The control board of a mower stands upright in a steel box, and needs a holder. Datum: the box's floor, midway between two M6 studs. View from behind the machine, x to the right, z up.

1. Studs: at x ±70, 13 mm high, with lock nuts fitted from above.
2. Board: 170 x 90 mm, its middle at x 0, z 66. It faces the viewer. Its back lies 5 mm beyond the studs' line, as seen by the viewer.
3. Board holes, for M3: at x ±80, z 26 and 106, and at x -17, z 26, where fuses are pushed in.
4. Leave about 10 mm of air behind the board for its solder side.
5. Plugs and fuses are pushed by hand with up to 50 N.
6. An engine shakes the machine; the air may be damp. 400 a year.

An upright board above two floor studs asks for a simple angle. I cut it from 2 mm DC01 and fold it once. The sheet is thick enough for clinched M3 standoffs, so there are no loose nuts behind the board.

The wall is 180 mm wide and 116 mm high, which leaves 10 mm beyond the outer holes' centres. It has five 4.2 mm holes for standoffs; the fifth backs the board where fuses are pressed in. Standoffs 12 mm long, set through the sheet, keep the board 10 mm off it.

The 28 mm foot points toward the viewer, under the board, with 6.6 mm holes over the studs. The studs end 8 mm below the board's edge.

A 50 N push at the top row bends the wall at its foot by 5.2 N m. That is about 43 MPa, with 0.7 mm of give. Zinc plating deals with the damp.

CAD program (CadQuery, mm):

```python
"""Board bracket."""

import cadquery as cq

CLEAR = {3: 3.4, 4: 4.5, 5: 5.5, 6: 6.6, 8: 9, 10: 11, 12: 13.5}  # ISO 273 medium
SHEET = 2
BRACKET_W = 180
BRACKET_H = 116
BRACKET_HOLES = [(-17, -70), (-17, 70)]
BOARD_Z = 66
BOARD_HOLES = [(x, y) for x in (-80, 80) for y in (-40, 40)] + [(-17, -40)]  # the fifth backs the fuses


def make_board_bracket():
    """The origin is the heel of the angle, on the box's floor, 17 mm beyond the studs' line.
    Here x points away from the viewer and y to the viewer's left, so the brief's x is -y."""
    toe = BRACKET_HOLES[0][0] - 11
    return (
        cq.Workplane("XZ")
        .moveTo(toe, 0)
        .lineTo(-2 * SHEET, 0)
        .tangentArcPoint((0, 2 * SHEET), relative=False)
        .lineTo(0, BRACKET_H)
        .lineTo(-SHEET, BRACKET_H)
        .lineTo(-SHEET, 2 * SHEET)
        .tangentArcPoint((-2 * SHEET, SHEET), relative=False)
        .lineTo(toe, SHEET)
        .close()
        .extrude(BRACKET_W / 2, both=True)
        .copyWorkplane(cq.Workplane("XY", origin=(0, 0, SHEET)))
        .pushPoints(BRACKET_HOLES)
        .hole(CLEAR[6], SHEET)
        .copyWorkplane(cq.Workplane("YZ"))
        .pushPoints([(-x, BOARD_Z + y) for x, y in BOARD_HOLES])
        .hole(4.2, SHEET)
    )


result = make_board_bracket()
```
